Flat plates lie on top of a drone's 20 mm aluminium rails, which are tubes with a 1.5 mm wall, and must be held there without drilling the rails. One plate is 3 mm thick and carries 20 kg of batteries on six of these fixings; the other, 5 mm thick, carries the cargo hook on four. Plate loads press straight down on the rails, so each fixing only stops lifting and creeping, about 33 N at 1 g. Each has two 4.5 mm holes in the plate, 15 mm either side of the rail's axis. The plates come off for repair, often outdoors, and 600 fixings are used a year.

A block that hugs the rail from below and is pulled up against the plate leaves the rail whole. I mill it from 6061-T6, 10 mm thick along the rail and 40 mm wide, with the whole profile cut in one setting, then anodise it.

The U-shaped slot is 20.1 mm wide, and its floor touches the rail's underside. The block's top stops 9.5 mm above the rail's axis, 0.5 mm below the plate. That gap makes the grip: tightening the screws squeezes the rail between saddle and plate before the block can touch the plate. The gap must stay open, though: the rail's thin wall yields once the tube is flattened by about 0.2 mm, and M4 screws at their usual torque would dent it. So each screw gets only an eighth of a turn, 0.09 mm, after the saddle stops sliding by hand. That stresses the wall to about 115 MPa, of the 276 MPa that 6061-T6 bears, and squeezes the rail with about 145 N. With a friction of 0.2 above and below the rail, this holds 58 N against the 33 N needed. Screws with a nylon locking patch keep so light a setting.

Two M4 threads at ±15 mm run right through the block, so screws enter from above and no nut has to be held under the rail. About 3 mm of metal is left between thread and slot, and 4 mm under the rail. The lower corners slope away to save weight.

The part in build123d (millimetres):

```python
"""Saddle."""

from build123d import *

RAIL_D = 20
SADDLE_T, SADDLE_W, SADDLE_TOP, SADDLE_BOTTOM, SADDLE_SCREW_Y = 10, 40, 9.5, -14, 15
Z = Vector(0, 0, 1)
LOW = (Align.CENTER, Align.CENTER, Align.MIN)
CUT = Mode.SUBTRACT


def rod(at, along, d, length, mode=Mode.ADD):
    with Locations(Plane(at, z_dir=along)):
        Cylinder(d / 2, length, align=LOW, mode=mode)


def hole(at, along, d, depth, lead=0):
    """A flat-bottomed or through hole, with a lead-in chamfer if asked."""
    rod(at, along, d, depth, CUT)
    if lead:
        with Locations(Plane(at, z_dir=along)):
            Cone(d / 2 + lead, d / 2, lead, align=LOW, mode=CUT)


def outline(*corners):
    """A face through corners (u, v) or (u, v, radius)."""
    with BuildSketch(mode=Mode.PRIVATE) as sketch:
        turn = sum(a[0] * b[1] - a[1] * b[0] for a, b in zip(corners, corners[1:] + corners[:1]))
        Polygon(*[c[:2] for c in (corners if turn > 0 else corners[::-1])], align=None)
        for u, v, radius in (c for c in corners if len(c) > 2):
            fillet(sketch.vertices().sort_by_distance((u, v, 0))[0], radius)
    return sketch.sketch


r, half = RAIL_D / 2 + 0.05, SADDLE_W / 2
with BuildPart() as saddle:
    with BuildSketch(Plane.YZ):
        add(outline((-half, SADDLE_TOP), (-half, -2, 2), (-7, SADDLE_BOTTOM, 8), (7, SADDLE_BOTTOM, 8), (half, -2, 2), (half, SADDLE_TOP)))
        with Locations((0, r + 0.05)):
            SlotCenterToCenter(2 * r, 2 * r, rotation=90, mode=CUT)
    extrude(amount=SADDLE_T / 2, both=True)
    for side in (-1, 1):
        hole((0, side * SADDLE_SCREW_Y, SADDLE_TOP), -Z, 4, RAIL_D + 10)

result = saddle.part
```
